A servo motor drives a ball screw in line, and this part holds the motor to the screw's bed. The datum is the screw's axis at the motor's face. The bed offers a milled seat 64.06 mm wide, 32 mm below the axis, with two M6 threads 50 mm apart, 30 mm from the motor's face. The motor has a 60 mm square flange, a 50 mm pilot 3 mm high and four 5.5 mm holes on a 70 mm circle. A 32 mm coupling, 46 mm long, starts 8 mm from the face, and its far set screws, 38 mm along it, must stay in reach. A sheet guard 46 mm wide is to lie over the coupling, 30 mm above the axis, held by two M4 screws 18 mm apart, 28 mm from the motor's face. Peak torque is 3.8 N m. Forty a year.

Motor and screw must share an axis, so one block carries both the foot and the motor's pilot, milled in a single set-up. The pilot bore has a position tolerance of 0.04 mm from the foot and the side that lies in the seat. 6061 plate cuts cleanly and is stiff enough at this size.

The block is 64 mm wide, 62 mm high and 40 mm long. A 37 mm bore lets the coupling turn with 2.5 mm around it. As the coupling ends 54 mm from the motor's face, 14 mm stands out of the block, and the far set screws, at 46 mm, are reached there.

The pilot recess is 50.05 mm wide and 4 mm deep, so the flange seats on its face. Two M6 screws go down from the top, their heads sunk 6.5 mm so that the guard lies flat. Two M4 threads hold the guard.

The model, in FreeCAD:

```python
"""Motor mount. The origin lies on the screw's axis, 100 mm from the motor's face toward the screw, so the face is at z = -100; y points up."""

import math
import FreeCAD as App
import Part
from FreeCAD import Vector

PITCH = {3: 0.5, 4: 0.7, 5: 0.8, 6: 1, 8: 1.25, 12: 1.75, 16: 2}
CLEAR = {3: 3.4, 4: 4.5, 5: 5.5, 6: 6.6, 8: 9, 16: 17}
SINK = {4: 8, 5: 9.5, 6: 11}  # counterbores for ISO 4762 heads
AXIS_UP = 32
BLOCK_W = 64
BLOCK_SCREWS = 25
BLOCK_SINK = 6.5
MOTOR_S = 60
MOTOR_PILOT = 50
MOTOR_PCD = 70
MOTOR_HOLES = [(MOTOR_PCD / 2 * math.cos(math.radians(a)), MOTOR_PCD / 2 * math.sin(math.radians(a))) for a in (45, 135, 225, 315)]
MOUNT_FACE = -100
MOUNT_L = 40
MOUNT_SCREWS = -70
COUPLING_D = 32
COUPLING_GUARD_SCREWS = [(s * 9, -72) for s in (-1, 1)]
Y = Vector(0, 1, 0)
Z = Vector(0, 0, 1)


def drill(part, points, way, d, depth):
    return part.cut([Part.makeCylinder(d / 2, depth, Vector(*p), way) for p in points])


def tap(part, points, way, m, depth):
    """A blind thread, with three pitches of tapping hole under it."""
    part = drill(part, points, way, m, depth)
    return drill(part, points, way, m - PITCH[m], depth + 3 * PITCH[m])


def counterbore(part, points, way, m, through, sink):
    part = drill(part, points, way, CLEAR[m], through)
    return drill(part, points, way, SINK[m], sink)


def both_sides(half):
    return [*half, *[(-x, y) for x, y in half[::-1]]]


def pillow(zs, top, screws_at):
    """A block in the bed's seat, held by two sunk screws."""
    section = both_sides([(BLOCK_W / 2 - 0.5, -AXIS_UP), (BLOCK_W / 2, -AXIS_UP + 0.5), (BLOCK_W / 2, top)])
    outline = Part.makePolygon([Vector(x, y, zs[0]) for x, y in section + section[:1]])
    block = Part.Face(outline).extrude(Vector(0, 0, zs[1] - zs[0]))
    return counterbore(block, [(s * BLOCK_SCREWS, top, screws_at) for s in (-1, 1)], -Y, 6, AXIS_UP + top, BLOCK_SINK)


def lead_in(part, d, z):
    edges = [e for e in part.Edges if isinstance(e.Curve, Part.Circle) and abs(e.Curve.Radius - d / 2) < 0.01 and abs(e.Curve.Center.z - z) < 0.01]
    return part.makeChamfer(0.5, edges)


mount = pillow((MOUNT_FACE, MOUNT_FACE + MOUNT_L), MOTOR_S / 2, MOUNT_SCREWS)
mount = drill(mount, [(0, 0, MOUNT_FACE)], Z, COUPLING_D + 5, MOUNT_L)
mount = drill(mount, [(0, 0, MOUNT_FACE)], Z, MOTOR_PILOT + 0.05, 4)
mount = tap(mount, [(x, y, MOUNT_FACE) for x, y in MOTOR_HOLES], Z, 5, 11)
mount = tap(mount, [(x, MOTOR_S / 2, z) for x, z in COUPLING_GUARD_SCREWS], -Y, 4, 8.5)
mount = lead_in(mount, MOTOR_PILOT + 0.05, MOUNT_FACE)

result = mount
Part.show(result)
```
